We need 200,000 clockwise propellers a year (seen from above) for a 19 g quadcopter with four rotors.

The motor's shaft is 0.8 mm in diameter and stands 4.8 mm above its face, which is our datum. Round the shaft is a boss, 2.2 mm across and 0.4 mm high. A cover ends 1.2 mm above the face and has a 3.7 mm hole round the shaft. Neighbouring rotors turn on axes 39 mm away, and nothing may stand more than 14 mm above the face.

Each propeller lifts 4.7 g at 37,000 rpm and 10.5 g at 55,000 rpm. The motor is rated at 0.3 mN m and peaks at 0.8. There is no room for a nut or a clip. Use is indoors at 10 to 35 °C, in dry and damp air, with frequent crashes. An anticlockwise type B exists, so mark this one as A: one mark for A, two for B.

With no nut or clip, the bore's grip must drive the propeller and hold it on. Peak torque is only 0.8 / 0.4 = 2 N at the shaft's surface. The bore is 0.75 mm, held to 0.03 either way, so it stretches by 7 % at nominal size. PA6 conditioned in damp air takes that, and its blades bend in a crash.

The blind bore is 3.8 mm deep. The shaft's tip stops in it and keeps the hub 0.6 mm above the motor's boss. The hub is 2.8 mm across and clears the cover's hole.

The diameter is 31 mm, which leaves 8 mm between discs. A larger one would need more torque for the same lift. The two cambered blades are 4.6 mm wide at most and flatten from about 26° at the hub to 9° at the tip. Their crests are 0.55 to 0.65 mm thick up to the last half millimetre, so that the mould fills.

One pip under each blade marks type A.

The part in build123d (millimetres):

```python
"""Propeller A. z = 0 at the foot of the hub, 1 mm above the motor's face; MOTOR_Z, MOTOR_TOP and PROP_Z are heights above the quadcopter's feet."""

import math
from build123d import *

SPIN = {"A": -1, "B": 1}  # seen from above, A turns clockwise
MOTOR_L = 14
MOTOR_Z = 2
SHAFT_OUT = 4.8
MOTOR_TOP = MOTOR_Z + MOTOR_L
MARK_PITCH = 1
MARKS = {"A": 1, "B": 2}
PROP_Z, PROP_R, HUB_D, BALL_D, HUB_H, DIMPLE_D = 17, 15.5, 2.8, 3.1, 6.4, 1
PROP_BORE = 0.75
DIMPLE_H = 1.4
PROP_BORE_L = MOTOR_TOP + SHAFT_OUT - PROP_Z  # the shaft's tip stops in the bore, which keeps the hub off the motor
BLADE_Z, BLADE_CHORD, BLADE_WIDEST, BLADE_ROOT_CHORD, BLADE_CAMBER = 4.3, 4.6, 8.5, 2.1, 0.04
BLADE_PITCH = (30, 9)  # at the axis and at the tip
BLADE_T, BLADE_EDGE = (0.65, 0.55), 0.2
AEROFOIL = [(0.04, 0.35), (0.16, 0.8), (0.38, 1), (0.6, 0.9), (0.8, 0.5), (1, 0)]  # share of the chord behind the leading edge, and of the crest's swell there
PIP_X, PIP_D, PIP_H = 2.8, 0.6, 0.15
HIGH = (Align.CENTER, Align.CENTER, Align.MAX)


def blade_rows(count=12):
    """Root to tip: radius, chord, pitch angle and thickness. In plan the blade is two half ellipses."""
    first, last = -math.acos(BLADE_ROOT_CHORD / BLADE_CHORD), math.radians(85)
    root = PROP_BORE / 2 + 0.25
    for k in range(count):
        angle = first + (last - first) * k / (count - 1)
        radius = BLADE_WIDEST + math.sin(angle) * ((PROP_R - BLADE_WIDEST) / math.sin(last) if angle > 0 else (root - BLADE_WIDEST) / math.sin(first))
        inboard = 1 - radius / PROP_R
        yield (radius, BLADE_CHORD * math.cos(angle), BLADE_PITCH[1] + (BLADE_PITCH[0] - BLADE_PITCH[1]) * inboard**2,
               min(BLADE_T[1] + (BLADE_T[0] - BLADE_T[1]) * inboard, BLADE_EDGE + BLADE_CHORD * math.cos(angle) / 5))


def blade_plane(radius, pitch, spin):
    """x along the chord; the leading edge is the high one."""
    return Plane.YZ.offset(radius).location * Location((0, BLADE_Z, 0), (0, 0, spin * pitch))


def blade(spin):
    """Cambered sections with a round nose, which run out to a thin trailing edge."""
    sections = []
    for radius, chord, pitch, thickness in blade_rows():
        back = [(u, (BLADE_EDGE + (thickness - BLADE_EDGE) * swell) / 2) for u, swell in AEROFOIL]
        shape = [*back[::-1], (0, 0), *((u, -half) for u, half in back)]
        points = [Vector(spin * chord * (0.5 - u), half + 4 * BLADE_CAMBER * chord * u * (1 - u)) for u, half in shape[::spin]]
        sections.append(blade_plane(radius, pitch, spin) * Wire([Edge.make_spline(points, parameters=list(range(len(points)))), Edge.make_line(points[-1], points[0])]))
    return Solid.make_loft(sections)


hand = "A"

ball_z = HUB_H - math.sqrt(BALL_D**2 - DIMPLE_D**2) / 2
neck_z = ball_z - math.sqrt(BALL_D**2 - HUB_D**2) / 2
with BuildPart() as prop:
    with BuildSketch(Plane.YZ):
        with BuildLine():
            Polyline((DIMPLE_D / 2, HUB_H), (DIMPLE_D / 4, HUB_H - DIMPLE_H), (0, HUB_H - DIMPLE_H), (0, PROP_BORE_L), (PROP_BORE / 2, PROP_BORE_L),
                     (PROP_BORE / 2, 0.3), (PROP_BORE / 2 + 0.2, 0), (HUB_D / 2 - 0.04, 0), (HUB_D / 2, neck_z))
            ThreePointArc((HUB_D / 2, neck_z), (BALL_D / 2, ball_z), (DIMPLE_D / 2, HUB_H))
        make_face()
    revolve()
    with PolarLocations(0, 2):
        add(blade(SPIN[hand]))
    with Locations(*((side * (PIP_X + k * MARK_PITCH), 0, BLADE_Z + 0.1) for side in (1, -1) for k in range(MARKS[hand]))):
        Cone(PIP_D / 2 - 0.05, PIP_D / 2, BLADE_T[0] / 2 + PIP_H, align=HIGH)

result = prop.part
```
